- The table of a motion platform: 250 kg, centred, at up to 0.75 g upward.
- Datum: the middle of the supporting frame and of the 216 mm hole circle.
- Supporting steel frame: its edges lie 167 mm out at 40°, 160° and 280°. M8 threads on a 216 mm circle at 0°, 60°, 90°, 150°, 180°, 240°, 270°, 330°; these heads must lie below the surface.
- Customers' fixtures: M8 through-screws at x ±204, y ±141.
- Mirror bracket: M8 screws from below at (277, −6) and (332, −6).
- Laboratory hole pattern, M8: (18, ±141); sunk heads at the circle's other 30° steps, at (0, 0), (219, 0) and on a 290 mm square.
- Laboratory hole pattern, M5 threads: x −46, 279, 402 at y ±141; (108, ±108); stop screws at x 303, 379, y −91, −63.
- Mass counts, since the plate moves. 24 a year.

The plate moves with the payload, so it is aluminium: 25 mm tooling plate in 6061, bored, cut out and chamfered on the router. At 24 a year this needs no tooling beyond a jig for the threads.

It measures 725 × 360 mm. The long side runs off centre toward +x, to 447.5 mm, because the mirror bracket and the M5 threads at x 402 lie there.

Thickness comes from the fixture screws, which stand up to 80 mm beyond the frame's edge. A quarter of 250 kg at 1.75 g is 1.07 kN. On a strip 100 mm wide that gives 86 N m, about 8 MPa and 0.02 mm of bending, so the table stays stiff. The counterbores are 9 mm deep. An M8 socket head is itself up to 8 mm high, so in an 8 mm bore it could end flush with the surface and not below it, as the brief asks. The ninth millimetre sinks the heads by at least 1 mm and leaves 16 mm of plate under them.

The M5 threads are blind, 12 mm deep. Open holes and edges have a 0.5 mm chamfer, since people lean over this plate and slide equipment across it.

The model, in build123d:

```python
"""Payload plate. The middle of its hole circle is the origin, on the underside."""

import math
from build123d import *

EDGE_BREAK = 0.5  # the chamfer on the plate's edges and open holes
PAYLOAD_L, PAYLOAD_W, PAYLOAD_T, PAYLOAD_CORNER, PAYLOAD_MIDDLE = 725, 360, 25, 5, (85, 19)
PAYLOAD_PCD, PAYLOAD_SQUARE, PAYLOAD_BORE_D, PAYLOAD_SQUARE_BORE_D, PAYLOAD_BORE_DEPTH, PAYLOAD_THREAD = 216, 290, 15, 20, 9, 12  # an M8 head is up to 8 high and lies below the surface
PAYLOAD_RING = range(0, 360, 30)
PAYLOAD_HOLES = [(x, y) for x in (-204, 18, 204) for y in (-141, 141)]
PAYLOAD_BORED = [(0, 0), (219, 0)]
PAYLOAD_TAPPED = [(x, y) for x in (-46, 279, 402) for y in (-141, 141)] + [(108, -108), (108, 108)]
PAYLOAD_STUDS = [(x, y) for x in (303, 379) for y in (-91, -63)]
BRACKET_AT = (257, -36)
BRACKET_SCREWS = ((20, 30), (75, 30))
PITCH = {2.5: 0.45, 3: 0.5, 4: 0.7, 5: 0.8, 6: 1, 8: 1.25, 10: 1.5, 12: 1.75, 16: 1.5}
TAP_DRILL = {2.5: 2.05, 3: 2.5, 4: 3.3, 5: 4.2, 6: 5, 8: 6.8, 10: 8.5, 12: 10.2, 16: 14.5}
CLEAR = {2.5: 2.7, 3: 3.4, 4: 4.5, 5: 5.5, 6: 6.6, 8: 9, 10: 11}
HIGH = (Align.CENTER, Align.CENTER, Align.MAX)


def polar(radius, angle):
    return radius * math.cos(math.radians(angle)), radius * math.sin(math.radians(angle))


def turned(half_section):
    """A solid of revolution about Z from (radius, z) corners."""
    with BuildPart() as part:
        with BuildSketch(Plane.XZ):
            Polygon(*half_section, align=None)
        revolve(axis=Axis.Z)
    return part.part


def tapped_hole(d, depth):
    """A blind thread down from z = 0; the tap drill goes three pitches further."""
    core, drilled = TAP_DRILL[d] / 2, depth + 3 * PITCH[d]
    return turned([(0, 0), (d / 2, 0), (d / 2, -depth), (core, -depth), (core, -drilled), (0, -drilled - 0.6 * core)])


def face_edges(part, axis=Axis.Z):
    """The edges round both faces of a plate."""
    levels = part.edges().group_by(axis)
    return levels[0] + levels[-1]


PAYLOAD_CIRCLE = [polar(PAYLOAD_PCD / 2, angle) for angle in PAYLOAD_RING]
PAYLOAD_CORNERS = [(x * PAYLOAD_SQUARE / 2, y * PAYLOAD_SQUARE / 2) for x in (-1, 1) for y in (-1, 1)]
PAYLOAD_BORES = {PAYLOAD_BORE_D: PAYLOAD_CIRCLE + PAYLOAD_BORED, PAYLOAD_SQUARE_BORE_D: PAYLOAD_CORNERS}
BRACKET_HOLES = [(BRACKET_AT[0] + x, BRACKET_AT[1] + y) for x, y in BRACKET_SCREWS]


def payload_outline():
    with BuildSketch() as outline:
        with Locations(PAYLOAD_MIDDLE):
            RectangleRounded(PAYLOAD_L, PAYLOAD_W, PAYLOAD_CORNER)
    return outline.sketch


with BuildPart() as plate:
    extrude(payload_outline(), PAYLOAD_T)
    with Locations(*PAYLOAD_HOLES):
        Hole(CLEAR[8] / 2)
    for d, places in PAYLOAD_BORES.items():
        with Locations(*[(*at, PAYLOAD_T) for at in places]):
            CounterBoreHole(CLEAR[8] / 2, d / 2, PAYLOAD_BORE_DEPTH, PAYLOAD_T)
    chamfer(face_edges(plate), EDGE_BREAK)
    with Locations(*BRACKET_HOLES):
        Hole(CLEAR[8] / 2)
    with Locations(*[(*at, PAYLOAD_T) for at in PAYLOAD_TAPPED + PAYLOAD_STUDS]):
        add(tapped_hole(5, PAYLOAD_THREAD), mode=Mode.SUBTRACT)
        Cone(5 / 2, 5 / 2 + EDGE_BREAK, EDGE_BREAK, align=HIGH, mode=Mode.SUBTRACT)

result = plate.part
```
